- A collar for the caster of a 2 kg robot, pushed by hand onto a cross axle (4.6 mm over ribs 1.8 mm thick) and turning with it. Four a year serve three places.
- Under the swivel: it fills a 4.0 mm space and carries 6.5 N upward into a nylon plate. Below it are the four studs of the fork's top brick, whose sides come within 3.3 mm of the axle's middle. The plate offers a ring from 4.9 to 6.9 mm diameter.
- Above the swivel's lower plates: it keeps the axle from dropping out. The space is 7.9 mm high.
- On each side of the caster wheel: it fills the 4.2 mm between the wheel's hub and a beam. The beam's hole has a 6.2 mm recess in its face, which the collar must not sink into.
- Slow turning, indoors.

The tightest space is 4.0 mm, so the bush is 3.8 mm long and goes into all three places. That lets one shape do every job.

Diameter follows from the beam's recess. Rims of 7.4 mm overlap its 6.2 mm by 0.6 mm all round, so the bush bears on the beam's face. The same rim covers the plate's whole ring under the swivel, about 18 mm2, and 6.5 N there is under 0.4 MPa. Plain nylon on nylon can take that at a caster's speed.

I sinter it in PA12, since four small pieces fit in the bed among larger ones. The cross hole is 4.52 mm over the tips, 0.08 mm tighter than the axle. The powder bed scatters more than that, so I try each bush on its axle and print it again if it pulls off under 5 N. Above the plates that grip has only the caster's own weight to hold. Under the swivel 6.5 N may push the bush down the axle, but after about 0.2 mm it rests on the four studs: its rim, 3.7 mm in radius, can't pass between them. Each rim is 1.1 mm wide, with a 6.6 mm waist between them.

CAD program (CadQuery, mm):

```python
"""Half bush."""

import cadquery as cq

PITCH = 8
PLAY = 0.2  # a body is this much smaller than its cells
GRIP = 0.08  # the cross hole is this much tighter than the axle
SNUG = 0.04  # play on the flanks of the axle's ribs
HOLE_D = 4.9
AXLE_D = 4.6
AXLE_RIB = 1.8
BUSH_D, BUSH_WAIST, BUSH_RIM = 7.4, 6.6, 1.1


def row(count, step=PITCH):
    return [(i - (count - 1) / 2) * step for i in range(count)]


def cross_hole(length):
    """The hole that grips a cross axle on the tips of its ribs."""
    return (
        cq.Workplane("XY")
        .box(HOLE_D, AXLE_RIB + SNUG, length)
        .union(cq.Workplane("XY").box(AXLE_RIB + SNUG, HOLE_D, length))
        .intersect(cq.Workplane("XY").cylinder(length, (AXLE_D - GRIP) / 2))
    )


def bush(length):
    """A bush about the origin."""
    return (
        cq.Workplane("XY")
        .cylinder(length, BUSH_WAIST / 2)
        .pushPoints([(0, 0, z) for z in row(2, length - BUSH_RIM)])
        .cylinder(BUSH_RIM, BUSH_D / 2)
        .cut(cross_hole(2 * length))
    )


result = bush(PITCH / 2 - PLAY)
```
